Job: close one side of a small satellite, carry two solar cells, and support a folded solar paddle. Datum is the panel's centre: u across, v toward the rear, in mm.
- Opening: 83 between rails, 96 between end plates.
- Frame support at v 41.5 to 48 and, beyond u ±35, v −41.5 to −33.5. M2 screws at u ±37.5, v −39 and 44.5.
- Two cells on 82 x 42 films, centred at v ±24, outer corners cropped 13.5.
- Four bonded rubber pads, 9 x 4, at u ±35, v 40 (turned 45°, along the cells' cropped corners) and −45.3 (long side across); each presses with up to 20 N.
- A 0.5 tie line passes at (10, 0) and must not touch.
- M2 screws: locating cone at (20, 0), coil holders at (±26, 0).
- The cells' 1 mm cable passes near (−8.5, 0).
- Two needed yearly.

Pad load decides the thickness. The front pads sit 3.8 mm beyond the frame's support, which backs only the outer 6 mm of the panel there. If that strip takes all of 20 N, it bends with 76 N mm. In 1 mm sheet that gives 76 / (6 x 1² / 6) = 76 MPa, easy for 6061-T6. The panel is laser cut and deburred.

It measures 82.5 x 95.5 mm, with 0.25 mm of play at each edge. The two cell films leave a 6 mm strip across the middle, and every opening for line, cable, cone and coil lies in it. The tie line gets a 5 mm hole, ten times its own thickness, so it stays off the cut edge. The cable gets a 7 x 2 mm slot. Corner screws and pads use the cells' cropped corners.

The model, in FreeCAD:

```python
"""Left panel."""

import FreeCAD as App
import Part
from FreeCAD import Vector

BOTH = (1, -1)
M2 = 2
CUT = {M2: 2.4}
CUBE = 100
RAIL = 8.5
HALF = CUBE / 2
RAIL_IN = HALF - RAIL
END, PLATE, PANEL, PANEL_PLAY = 49.5, 1.5, 1, 0.25
INSIDE = END - PLATE
PANEL_SCREW_AT = (37.5, 44.5)
FRONT_BEAM_Y = -39
SIDE_SCREW_Z = 37.5
BODY_CLAMP_X, PADDLE_CLAMP_X = 34.5, 65.5
HINGE_X = (BODY_CLAMP_X + PADDLE_CLAMP_X) / 2
TIE_WAY = 5
HOOK_AT = (HINGE_X + HALF, -10)  # where the tie line turns, in the open paddle's coordinates; the second, with its sign changed, is the line's u on this panel
CONE_Z = -20
LEAD_SLOT, LEAD_SLOT_X = (7, 2), -8.5
COIL_SCREW_X = 26


def bores(d, places):
    return [Part.makeCylinder(d / 2, PANEL, Vector(x, y, 0)) for x, y in places]


def slot(length, width, x):
    r = width / 2
    h = length / 2 - r
    wire = Part.Wire([
        Part.LineSegment(Vector(x - h, -r, 0), Vector(x + h, -r, 0)).toShape(),
        Part.Arc(Vector(x + h, -r, 0), Vector(x + h + r, 0, 0), Vector(x + h, r, 0)).toShape(),
        Part.LineSegment(Vector(x + h, r, 0), Vector(x - h, r, 0)).toShape(),
        Part.Arc(Vector(x - h, r, 0), Vector(x - h - r, 0, 0), Vector(x - h, -r, 0)).toShape(),
    ])
    return Part.Face(wire).extrude(Vector(0, 0, PANEL))


SIDE_SCREWS = [(y, s * SIDE_SCREW_Z) for y in (FRONT_BEAM_Y, PANEL_SCREW_AT[1]) for s in BOTH]
COIL_SCREWS = [(s * COIL_SCREW_X, 0) for s in BOTH]


def make_right_panel():
    x, y = RAIL_IN - PANEL_PLAY, INSIDE - PANEL_PLAY
    panel = Part.makeBox(2 * x, 2 * y, PANEL, Vector(-x, -y, 0))
    panel = panel.makeFillet(1, [e for e in panel.Edges if e.BoundBox.ZLength > PANEL / 2])
    holes = bores(CUT[M2], [(z, y) for y, z in SIDE_SCREWS])
    holes += bores(TIE_WAY, [(-HOOK_AT[1], 0)])  # the tie line passes without touching
    holes += bores(CUT[M2], [(-CONE_Z, 0)])
    holes.append(slot(*LEAD_SLOT, LEAD_SLOT_X))
    return panel.cut(holes)


panel = make_right_panel().cut(bores(CUT[M2], COIL_SCREWS))

result = panel
Part.show(result)
```
